At the top of a disinfection robot's mist tube this piece splits a stream of up to 50 m³/h of air with hydrogen peroxide mist into four nozzle arms; 200 a year. With the tube's upper end as zero height, the tube is 80 mm outside and 75 mm inside, with a notch 5.2 mm wide and 8 mm deep at the front that sets the direction; the joint must be tight, yet pull apart by hand. The arms point along the diagonals and rise at 27 degrees on lines that cross the axis at 9.5 mm, their roots 39 mm out along these lines: ovals of 50 x 19 mm, which taper evenly to 42 x 14 mm at 148 mm from the root, with 1.5 mm walls, each with a moulding mark under the root, up to 1 mm proud and 6 mm long and wide. Condensate must run back into the tube.

Four sloping oval passages that meet in one chamber would need a mould with many cores. Laser sintering in PA12 makes the hub in one piece, and paint inside and out seals the porous surface against the mist.

A spigot 74.4 mm in diameter and 28 mm long enters the tube. Its groove, 70.6 mm in diameter, holds a silicone O-ring of 70 x 2.5 mm, which the tube squeezes by only 0.3 mm, so the head still pulls off by hand. A key 4.6 mm wide drops into the notch.

Each arm is bonded over a stub 14 mm long, with 0.1 mm for the adhesive, and its root sits in a fitted recess. A small relief below, 1.5 mm deep, 7 mm wide and open at its outer end, clears the moulding mark. One of 1 x 6 mm, just the size of the largest mark, would leave no gap for paint and the roughness of sintering; this one leaves 0.5 mm under the mark and on each side of it.

Inside, the chamber widens to 77 mm above the 66 mm bore. The step between them is a cone, so condensate runs down into the tube and does not collect. Only the end of each stub, which stands 1.3 mm above the arm's floor, holds back about 0.02 ml, less than a drop.

CAD program (build123d, mm):

```python
"""Head hub."""

from build123d import *

GLUE = 0.1
TUBE_D = 80
TUBE_WALL = 2.5
KEY_NOTCH = 5.2
KEY_DEEP = 8
NECK_D, NECK_H, SPIGOT_L, HUB_BORE = 82, 12, 28, 66
HUB_PLATE, HUB_PLATE_R, HUB_PLATE_T, HUB_RIM, HUB_DISH, HUB_H = 104, 26, 7, 4, 2.5, 34
HUB_SEAL, HUB_SEAL_Z, HUB_GROOVE = (70, 2.5), -14, 70.6
ARM_RISE, ARM_CROSS, ARM_SEAT, ARM_L = 27, 9.5, 39, 148  # slope; height of its line on the axis; along that line
ARM_ROOT = (50, 19)
ARM_TIP = (42, 14)
ARM_WALL = 1.5
ARM_STUB = 14
GATE_RELIEF = (3, 7, 7)  # in the hub, under each arm's root, for the vestige of the arm's gate; half of the first size is its depth
ON = (Align.CENTER, Align.CENTER, Align.MIN)
UNDER = (Align.CENTER, Align.CENTER, Align.MAX)


def rounded(plane, points):
    """A polygon from (x, y, corner radius) points."""
    with BuildSketch(plane) as outline:
        with BuildLine():
            Polyline(*[p[:2] for p in points], close=True)
        make_face()
        for x, y, radius in points:
            if radius:
                fillet(outline.vertices().sort_by_distance((x, y, 0))[0], radius)
    return outline.sketch


def half_section(*points):
    """A section of (radius, z) points, to be revolved about z."""
    return rounded(Plane.XZ, [(*p, 0)[:3] for p in points])


def arm_section(along, inset=0):
    """The nozzle's oval at that distance from its root: y across, x its thickness."""
    width, thick = (root + (tip - root) * along / ARM_L for root, tip in zip(ARM_ROOT, ARM_TIP))
    with BuildSketch(Plane.XY.offset(along)) as oval:
        Ellipse(width / 2 - inset, thick / 2 - inset, rotation=90)
    return oval.sketch


def arm_places():
    """Root of each arm over the tube's end, z along the arm."""
    return [Rot(0, 0, 45 + 90 * k) * Pos(0, 0, ARM_CROSS) * Rot(0, 90 - ARM_RISE, 0) * Pos(0, 0, ARM_SEAT) for k in range(4)]


spigot, plate_top, groove, cord = TUBE_D / 2 - TUBE_WALL - 0.3, NECK_H + HUB_PLATE_T, HUB_GROOVE / 2, HUB_SEAL[1]
with BuildPart() as branch:  # an arm's root, and the stub that the arm is bonded on
    loft([arm_section(-ARM_SEAT / 2), arm_section(0)])
    loft([arm_section(-1, ARM_WALL + GLUE), arm_section(ARM_STUB, ARM_WALL + GLUE)])
with BuildPart() as passage:
    loft([arm_section(-ARM_SEAT * 0.6, ARM_WALL + 1.3), arm_section(ARM_STUB + 1, ARM_WALL + 1.3)])
with BuildPart() as sleeve:
    loft([arm_section(0, -0.2), arm_section(2 * ARM_SEAT, -0.2)])
    with Locations((ARM_ROOT[1] / 2, 0, 0)):
        Box(*GATE_RELIEF, align=ON)
with BuildPart() as hub:
    with BuildSketch(Plane.XY.offset(NECK_H)):
        RectangleRounded(HUB_PLATE, HUB_PLATE, HUB_PLATE_R)
    extrude(amount=HUB_PLATE_T)
    fillet(hub.edges().filter_by(Plane.XY), 2.5)
    with BuildSketch(Plane.XY.offset(plate_top)):  # a rim stands round the arms' roots
        RectangleRounded(HUB_PLATE - 2 * HUB_RIM, HUB_PLATE - 2 * HUB_RIM, HUB_PLATE_R - HUB_RIM)
    extrude(amount=-HUB_DISH, taper=30, mode=Mode.SUBTRACT)
    revolve(half_section((0, NECK_H + 1), (46, NECK_H + 1), (46, plate_top - HUB_DISH - 0.5), (38, plate_top + 5, 14), (31, HUB_H, 6), (0, HUB_H)))
    revolve(half_section((0, -SPIGOT_L), (spigot - 1, -SPIGOT_L), (spigot, 2 - SPIGOT_L), (spigot, HUB_SEAL_Z - 0.7 * cord), (groove, HUB_SEAL_Z - 0.7 * cord),
                         (groove, HUB_SEAL_Z + 0.7 * cord), (spigot, HUB_SEAL_Z + 0.7 * cord), (spigot, 0), (NECK_D / 2, 0), (NECK_D / 2, NECK_H + 1), (0, NECK_H + 1)))
    with Locations((0, TUBE_D / 2 - 2, 0)):  # key
        Box(KEY_NOTCH - 0.6, 4, KEY_DEEP - 3, align=UNDER)
    with Locations(*arm_places()):
        add(sleeve.part, mode=Mode.SUBTRACT)
        add(branch.part)
        add(passage.part, mode=Mode.SUBTRACT)
    chamber = NECK_D / 2 - 2.5
    revolve(half_section((0, -SPIGOT_L), (HUB_BORE / 2, -SPIGOT_L), (HUB_BORE / 2, -3), (chamber, 3), (chamber, NECK_H + 2), (25, HUB_H - 3), (0, HUB_H - 3)), mode=Mode.SUBTRACT)

result = hub.part
```
